This shaft carries the armature of a 600 W motor at 3,000 rpm and passes up to 2.55 N m to a gearbox. With the motor's flange face as zero and inward positive, a 14 mm end with a 5 × 5 × 20 mm key projects to -30 mm and slides into a socket. A 17 mm lip seal sits from 1 to 8 mm, and a bearing of 17 mm bore from 9 to 21 mm. The 70 mm steel sheet stack, bored 17.98 mm, starts at 46 mm; the commutator, bored 17 mm, lies from 138 to 166 mm; a bearing of 12 mm bore lies from 171 to 181 mm. Stack and commutator are pressed on from the rear and must not slip. Annual quantity: 5,000.

Torque hardly loads this shaft: 2.55 N m gives about 10 MPa even if the keyed end counts as only 11 mm thick. The bores of its neighbours set the diameters. C45 is turned from bar and ground on the seats.

- A 22 mm collar from 21 to 46 mm gives the front bearing its shoulder and the stack its stop, so one step places both.
- Behind the collar the diameters only fall: 18 mm for the stack, 17.04 mm for the commutator, 12.01 mm for the rear bearing. Each part slides over the seats behind its own.
- The stack's seat is knurled, so the sheets bite and cannot turn.
- The commutator seat ends at 171 mm and serves as the rear bearing's shoulder.
- The seal's track is induction-hardened to 52 HRC, so grit under the lip does not groove it.
- The keyseat is 3 mm deep and closed at both ends, which traps the key lengthways.

CAD program (CadQuery, mm):

```python
"""Shaft."""

import cadquery as cq

LEAD_IN = 0.7
SEAT_FIT = 0.01  # k6 journals
SMALL_BEARING_BORE, SMALL_BEARING_WIDTH = 17, 12  # 6203, at the motor's front
REAR_BEARING_BORE, REAR_BEARING_WIDTH = 12, 10  # 6201, which abuts on the 17 commutator seat
B14_SHAFT_D = 14
B14_SHAFT_L = 30
KEY_W = 5
KEY_L = 20
KEY_SEAT = 3
MOTOR_L = 187
FRONT_BEARING_AT = 9
ROTOR_BORE = 18
STACK_AT = 46
SHAFT_COLLAR_D = 22  # from the front bearing to the stack, which is pressed against it
COMMUTATOR_AT = 138
REAR_BEARING_AT = 6


def solid_round(points):
    """An outline of (radius, z), filled to the axis and revolved about Z."""
    outline = [(0, points[0][1]), *points, (0, points[-1][1])]
    return cq.Workplane("XZ").polyline(outline).close().revolve(360, (0, 0), (0, 1))


FRONT_BOSS_TOP = FRONT_BEARING_AT + SMALL_BEARING_WIDTH
SHAFT_END = MOTOR_L - REAR_BEARING_AT
STUB_R, FRONT_JOURNAL_R, REAR_JOURNAL_R = B14_SHAFT_D / 2, (SMALL_BEARING_BORE + SEAT_FIT) / 2, (REAR_BEARING_BORE + SEAT_FIT) / 2
COMMUTATOR_BORE = 17
COMMUTATOR_SEAT_R = COMMUTATOR_BORE / 2 + 0.02
SHAFT_FRONT = [(STUB_R - LEAD_IN, -B14_SHAFT_L), (STUB_R, LEAD_IN - B14_SHAFT_L), (STUB_R, 0), (FRONT_JOURNAL_R - 0.7, 0), (FRONT_JOURNAL_R, 1.8), (FRONT_JOURNAL_R, FRONT_BOSS_TOP), (SHAFT_COLLAR_D / 2, FRONT_BOSS_TOP)]
SHAFT_REAR = [(SHAFT_COLLAR_D / 2, STACK_AT), (ROTOR_BORE / 2, STACK_AT), (ROTOR_BORE / 2, COMMUTATOR_AT - 1.5), (COMMUTATOR_SEAT_R, COMMUTATOR_AT), (COMMUTATOR_SEAT_R, SHAFT_END - REAR_BEARING_WIDTH - 0.3),
              (COMMUTATOR_SEAT_R - 0.3, SHAFT_END - REAR_BEARING_WIDTH), (REAR_JOURNAL_R, SHAFT_END - REAR_BEARING_WIDTH), (REAR_JOURNAL_R, SHAFT_END - LEAD_IN), (REAR_JOURNAL_R - LEAD_IN, SHAFT_END)]
KEY_AT = -B14_SHAFT_L / 2 - 1

keyway = (
    cq.Workplane(cq.Plane(origin=(STUB_R - KEY_SEAT, 0, KEY_AT), xDir=(0, 0, 1), normal=(1, 0, 0)))
    .slot2D(KEY_L, KEY_W)
    .extrude(KEY_W)
)
shaft = solid_round([*SHAFT_FRONT, *SHAFT_REAR]).cut(keyway)  # knurled under the laminations

result = shaft
```
